This panel closes the back of a benchtop thermal cycler. It lets out the cooling air and holds the mains inlet. In mm, seen on the panel: x from the centre plane, z above the bench.

- Housing opening: 160.7 wide at z 14, 157 at z 163.7, where it ends.
- Chassis behind it: M3 nuts at x ±66, z 45/159.
- The lid hinge's leg, 113 wide, comes down through the panel's plane to z 153.
- Exhaust from a 120 mm fan arrives between x ±73, z 95 and 150. A sponge seal is glued to the inside round the sides and bottom of that field.
- Inlet with switch: body 47 x 28 at (15, 50), two M3 screws 40 apart, one above the other. Plugs are pushed in and pulled out.
- An M4 earth stud at (-35, 50) must bond the panel.

It is in view, can be touched and is wiped with 70% ethanol. Make 1,500 a year.

The panel must be bonded to earth, so it has to be metal. Flat 2 mm DC01 steel does this with laser cutting alone and no folds. Powder coating gives it a finish that can be wiped. The seats of earth stud and clinch nuts stay bare, because paint under the stud would break the bond.

The grille has 21 upright slots of 48 x 4.5 mm, together about 44 cm². They are too narrow for a finger. The outer ones end at x ±72.3, just inside the sponge, so they use the full width of the exhaust.

The outline tapers with the housing and leaves 0.5 to 0.8 mm at each side. A notch 114.8 mm wide, down to z 152, clears the hinge leg by 1 mm. The inlet's cut-out is 0.5 mm larger than its body. Its screws go into clinched M3 nuts, since 2 mm of sheet gives only four turns of thread for a part that is pulled at every unplugging.

CAD program (build123d, mm):

```python
"""Rear panel. Exhaust grille and mains inlet

Drawn flat: y is the height above the bench, and x runs to the right as seen from inside the housing.
The outer face lies at z = 0, the inner face at z = 2.
"""

from build123d import *

WALL = 3
LEDGE = 167
FLOOR = 10
PANEL_X = 78
SHEET = 2
PANEL_SCREWS = [(s * 66, z) for z in (159, 45) for s in (1, -1)]
INLET_AT, INLET_CUT, INLET_PITCH = (15, 50), (47, 28), 40
PANEL_STUD = (-35, 50)
CLINCH = {3: (4.2, 6.3, 1.5), 4: (5.4, 7.9, 2)}  # self-clinching nuts: hole, body, height
BLOCK_TOP = 170.5
BLOCK_H = 13
BLOCK_Z = BLOCK_TOP - BLOCK_H
PELTIER_H = 4
PAD_H = 2.5
PAD_Z = BLOCK_Z - PELTIER_H
SINK_TOP = PAD_Z - PAD_H
HINGE_X = 56.4


def outline(points, radii=()):
    """A polygon with the corners (index, radius) rounded."""
    with BuildSketch() as s:
        with BuildLine():
            Polyline(*points, close=True)
        make_face()
        for i, r in radii:
            fillet(s.vertices().sort_by_distance(points[i])[0], r)
    return s.sketch


with BuildPart() as p:
    with BuildSketch():
        half = [(PANEL_X + 1.5, FLOOR + 4), (PANEL_X, LEDGE - WALL - 0.8), (HINGE_X + 1, LEDGE - WALL - 0.8), (HINGE_X + 1, SINK_TOP + 1)]
        add(outline(half + [(-x, z) for x, z in half[::-1]], [(i, 2) for i in range(8)]))
        with Locations((0, 122)), GridLocations(7, 0, 21, 1):
            SlotOverall(48, 4.5, rotation=90, mode=Mode.SUBTRACT)
        with Locations(INLET_AT):
            RectangleRounded(INLET_CUT[0] + 0.5, INLET_CUT[1] + 0.5, 1, mode=Mode.SUBTRACT)
            with GridLocations(0, INLET_PITCH, 1, 2):
                Circle(CLINCH[3][0] / 2, mode=Mode.SUBTRACT)
        with Locations(PANEL_STUD):
            Circle(2, mode=Mode.SUBTRACT)
        with Locations(*PANEL_SCREWS):
            Circle(1.7, mode=Mode.SUBTRACT)
    extrude(amount=SHEET)

result = p.part
```
